When a rack's side wall is pushed by hand, both of its ends must travel equally. A pinion at each end rolls on a fixed gear rack, and this shaft ties the two together.

Positions from the shaft's middle:

- Plain bearings of 6.2 mm bore, lying between 162 and 171.5 mm on each side.
- Pinions outside them, from 172.5 to 183.5 mm. Their pitch radius is 6.8 mm and their root diameter 11.6 mm. They are pushed on from the ends and shut in by their housings, which leave room to 184 mm.
- Both pinions must sit at the same tooth angle.
- One pinion may have to drag the other with 25 N at the pitch radius. Twist should cost less than 0.1 mm there.
- No grease; 12,000 a year.

The bearings call for 6 mm bar. Twist is no problem: 25 x 6.8 = 170 Nmm over 345 mm turns it 0.006 rad, or 0.04 mm at the pitch radius.

What matters is the phase of the pinions. A flat at each end, 1.5 mm from the axis and 11 mm long, keys a pinion along its whole length. Both flats lie in one plane and are milled in one set-up, so no angle has to be set between two operations. Cross pins would need drilled pinions and another step at assembly.

Free-cutting bright steel is sawn to 367 mm, milled and zinc plated. It needs no grooves, because the housings keep the pinions in place.

The model, in OpenSCAD:

```openscad
// Shaft. Both flats lie in one plane, which keeps its two pinions in phase.

$fn = 96;

UPRIGHT_X = 192;
PEG_X = -17;
PEG_SLOT_W = 7;
TRACK_PLAY = 0.5;
PINION_W = 8;
HUB_L = 1.5;
SHAFT_D = 6;
SHAFT_FLAT = 1.5;
RACK_X = PEG_X - PEG_SLOT_W / 2;
PINION_L = PINION_W + 2 * HUB_L;
SHAFT_L = 2 * (UPRIGHT_X + RACK_X + 2 * TRACK_PLAY + PINION_L);

module shaft() {
    difference() {
        cylinder(d = SHAFT_D, h = SHAFT_L, center = true);
        for (s = [-1, 1])
            translate([SHAFT_FLAT + SHAFT_D / 2, 0, s * SHAFT_L / 2])
                cube([SHAFT_D, SHAFT_D, 2 * PINION_L], center = true);
    }
}

shaft();
```
